Guests take goods from this open-topped, open-fronted bin in a delivery robot. Datum: body axis, door at -y; heights from the plate beneath.

- Holds 10 kg, and a carton 220 wide and 180 deep.
- With the robot level, half a litre spilt inside, or into the door's track, must stay in and wipe out.
- Screws come up through the plate at (±126, -72) and (±119, 84).
- Posts have their inner faces at x = ±150; a motor starts at y = 132; the roof is at 325.
- The door's lower edge turns at radius 189 to 191, from height 27 to 53. Above it the door's inner face leans outward, from radius 193 at 63 to 210 at 318.
- Rollers inside that edge, undersides at 26.5, stand on 10 mm pins at radius 178.7, ±10 and ±30 degrees, each set ±2 radially.
- A removable loading strip has three 5.5 mm sockets at radius 178, at -40, 0 and 40 degrees, with their feet at 13.
- A foam seal is glued round the outside of the gutter, 46 degrees to each side, with its top at 23.5. It closes the 2 mm gap to the door's surround at radius 192.5, against drips that fall beyond the gutter's rim.
- Tools open in one straight line; 1,000 a year for five years.

Any joint in the floor could leak, so well, walls and track gutter are one ABS moulding. It has 3 mm walls, 2.2 round the gutter, and 1 degree of draft, and opens along the vertical. The draft widens it to about 148.6 mm on each side at the top, just inside the posts. The walls end at 323.5 mm, 1.5 below the roof. With no gap, a moulding half a millimetre too tall would hold the roof off its posts, and 30 degrees of warming add about 0.9 mm to the walls' height.

The well's floor lies at 3 mm. The gutter's floor lies 7.5 mm higher at its inner edge and falls 1 mm toward the well, so liquid from the track runs inward. On the level the well holds about 1.4 litres below the 23 mm rim.

The roller pins must pass through the gutter. Each has a collar with a 15 mm bore, room for the pin and its setting. The collar ends at 25 mm: 2 above the rim and 1.5 below the roller.

The four screw bosses are blind, so no screw hole pierces the tub. They stand 8 mm above the well's floor, beside the carton. Three 5 mm pegs carry the loading strip. Rear corners of 47 mm radius are easy to wipe.

CAD program (build123d, mm):

```python
"""Bin liner. One closed tub: the well, and the gutter that takes what falls into the door's track.

z = 0 is the ground under the robot; the brief's heights count from the plate's top, FLOOR_TOP, at z = 544."""

import math
from functools import cache
from build123d import *

WALL = 3
DRAFT, FINE_DRAFT = 1, 0.6
BOSS_D = 7.5
PILOT_D = 2.8
DOOR_EDGE = (213, 864)
PLATE_T = 3
FLOOR_Z = 541
FLOOR_TOP = FLOOR_Z + PLATE_T
ROOF_Z, ROOF_R = 869, 188
ROOF_GAP = 1.5  # over the liner's walls, for the scatter and the growth of the moulding
BIN_HALF_W, BIN_BACK_Y, BIN_CORNER_R, BIN_WELL_R, BIN_RIM_R, BIN_RIM_Z = 140, 110, 47, 160, 186, 567
BIN_SCREWS, BIN_BOSS_H = [(side * x, y) for x, y in ((126, -72), (119, 84)) for side in (-1, 1)], 11  # blind bosses: the well is a closed tub
GUTTER_R, GUTTER_HALF_W, GUTTER_Z, GUTTER_WALL, GUTTER_FALL = 190.5, 139.5, 552, 2.2, 1  # it runs under the door's track and drains into the well
COLLAR_D, COLLAR_BORE, COLLAR_WEB, COLLAR_Z = 19.5, 15, 12, BIN_RIM_Z + 2  # round the rollers' pins, higher than the gutter's rim
SEAL_HALF = 46
TREAD_FOOT_Z = GUTTER_Z + 5
TREAD_PEGS = [(178, a) for a in (-40, 0, 40)]
TREAD_PEG = (5, 14)
TREAD_LEG_D = 8.5
DOOR_BAND_R = 191
DOOR_BAND_T = 2
ROLLER_ANGLES = (-30, -10, 10, 30, 80, 128)
ROLLER_D = 20
ROLLER_GAP = 0.3


def tan(angle):
    return math.tan(math.radians(angle))


def polar(r, angle):
    """A place at a radius and an angle from the middle of the door, counted toward +x."""
    return r * math.sin(math.radians(angle)), -r * math.cos(math.radians(angle))


def across(y):
    """The upright plane at y, with x to the right and z up; it faces the door side."""
    return Plane.XZ.offset(-y)


def level(z):
    return Plane.XY.offset(z)


def turned(*points, half=180, middle=0):
    """A body of revolution about z through (radius, height) points, half degrees to each side of middle."""
    with BuildPart() as body:
        with BuildSketch(Plane.XZ.rotated((0, 0, middle - half - 90))):
            Polygon(*points, align=None)
        revolve(axis=Axis.Z, revolution_arc=2 * half)
    return body.part


def peg(at, way, d, length, draft=0):
    """A round peg that starts with diameter d and widens by its draft."""
    place = Plane(origin=at, z_dir=way)
    return Solid.make_cone(d / 2, d / 2 + length * tan(draft), length, place) if draft else Solid.make_cylinder(d / 2, length, place)


@cache
def bin_body(grow=0):
    """The bin's room with the well in its floor, grown by a wall's thickness if asked."""
    floor, rim, out = FLOOR_TOP + WALL - grow, BIN_RIM_Z - grow, 260
    with BuildPart() as room:
        with BuildSketch(level(floor)):
            with Locations((0, BIN_BACK_Y + grow)):
                RectangleRounded(2 * (BIN_HALF_W + grow), out + BIN_BACK_Y + 50, BIN_CORNER_R + grow, align=(Align.CENTER, Align.MAX))
        extrude(amount=ROOF_Z - floor, taper=-DRAFT)
        add(turned((0, floor), (BIN_WELL_R + grow, floor), (BIN_WELL_R + grow + 3, rim), (out, rim), (out, ROOF_Z), (0, ROOF_Z)), mode=Mode.INTERSECT)
        fillet(room.faces().sort_by(Axis.Z)[0].edges(), 6 + grow)
    return room.part


def liner_pilots():
    return [peg((x, y, FLOOR_TOP), (0, 0, 1), PILOT_D, BIN_BOSS_H - 2, -FINE_DRAFT) for x, y in BIN_SCREWS]


def between_walls(half_w, low, high):
    """The door side of the bin from low to high; it is half_w to each side at the top, and narrows downward."""
    foot = half_w - (high - low) * tan(DRAFT)
    with BuildPart() as room:
        with BuildSketch(across(-BIN_CORNER_R)):
            Polygon((-foot, low), (foot, low), (half_w, high), (-half_w, high), align=None)
        extrude(amount=BIN_WELL_R)
    return room.part


def gutter_body():
    """The outside of the gutter under the door's track."""
    foot = GUTTER_R - (BIN_RIM_Z - GUTTER_Z) * tan(DRAFT)
    return turned((0, GUTTER_Z), (foot, GUTTER_Z), (GUTTER_R, BIN_RIM_Z), (0, BIN_RIM_Z), half=80) & between_walls(GUTTER_HALF_W, GUTTER_Z, BIN_RIM_Z)


def gutter_rollers():
    return [(place, angle) for place, angle in zip(ROLLERS, ROLLER_ANGLES) if abs(angle) < SEAL_HALF]


@cache
def gutter_room():
    """The gutter's channel. It falls toward the well; the rollers' collars and the loading strip's pegs stand in it."""
    r, low, top = GUTTER_R - GUTTER_WALL, GUTTER_Z + WALL - GUTTER_FALL / 2, COLLAR_Z + 1
    with BuildPart() as room:
        add(turned((BIN_WELL_R - 1, low), (r - 0.2, low + GUTTER_FALL), (r, BIN_RIM_Z - 2), (GUTTER_R - 0.7, BIN_RIM_Z), (GUTTER_R - 0.6, top), (BIN_WELL_R - 1, top), half=80))
        add(between_walls(GUTTER_HALF_W - GUTTER_WALL, GUTTER_Z, top), mode=Mode.INTERSECT)
        add(gutter_posts(), mode=Mode.SUBTRACT)
    return room.part


@cache
def gutter_posts():
    """Collars, each tied to the rim by a web, and pegs on their pads."""
    foot, (peg_d, peg_h) = GUTTER_Z + 1, TREAD_PEG
    with BuildPart() as posts:
        for (x, y), angle in gutter_rollers():
            add(peg((x, y, COLLAR_Z), (0, 0, -1), COLLAR_D, COLLAR_Z - foot, DRAFT))
            with BuildSketch(level(foot).rotated((0, 0, angle))):
                with Locations((0, 1 - GUTTER_R)):
                    Rectangle(COLLAR_WEB, COLLAR_D / 3, align=(Align.CENTER, Align.MIN))
            extrude(amount=BIN_RIM_Z - 2.5 - foot, taper=DRAFT)
        for place in TREAD_PEGS:
            add(peg((*polar(*place), TREAD_FOOT_Z), (0, 0, -1), TREAD_LEG_D, TREAD_FOOT_Z - foot, DRAFT))
            add(peg((*polar(*place), TREAD_FOOT_Z), (0, 0, 1), peg_d, peg_h, -DRAFT))
    return posts.part


def liner_envelope(top=ROOF_Z - ROOF_GAP):
    """The liner's walls end a few millimetres inside the door, and just below the roof."""
    shoulder = (DOOR_EDGE[0] - 9, ROOF_Z - 14)
    return turned((0, FLOOR_TOP), (BIN_RIM_R - 2, FLOOR_TOP), shoulder, *[(ROOF_R - 3, top)] * (top > shoulder[1]), (0, top))


ROLLERS = [polar(DOOR_BAND_R - DOOR_BAND_T - ROLLER_D / 2 - ROLLER_GAP, angle) for angle in ROLLER_ANGLES]

with BuildPart() as liner:
    add(bin_body(WALL))
    add(liner_envelope(), mode=Mode.INTERSECT)
    add(gutter_body())
    add([bin_body(), gutter_room()], mode=Mode.SUBTRACT)
    add(gutter_posts())
    add([peg((x, y, COLLAR_Z), (0, 0, -1), COLLAR_BORE, COLLAR_Z - GUTTER_Z, DRAFT) for (x, y), _ in gutter_rollers()], mode=Mode.SUBTRACT)
    add([peg((x, y, FLOOR_TOP + BIN_BOSS_H), (0, 0, -1), BOSS_D - 0.5, BIN_BOSS_H, DRAFT) for x, y in BIN_SCREWS])
    add(liner_pilots() + [peg((*polar(*place), GUTTER_Z), (0, 0, 1), TREAD_PEG[0], WALL, -DRAFT) for place in TREAD_PEGS], mode=Mode.SUBTRACT)

result = liner.part
```
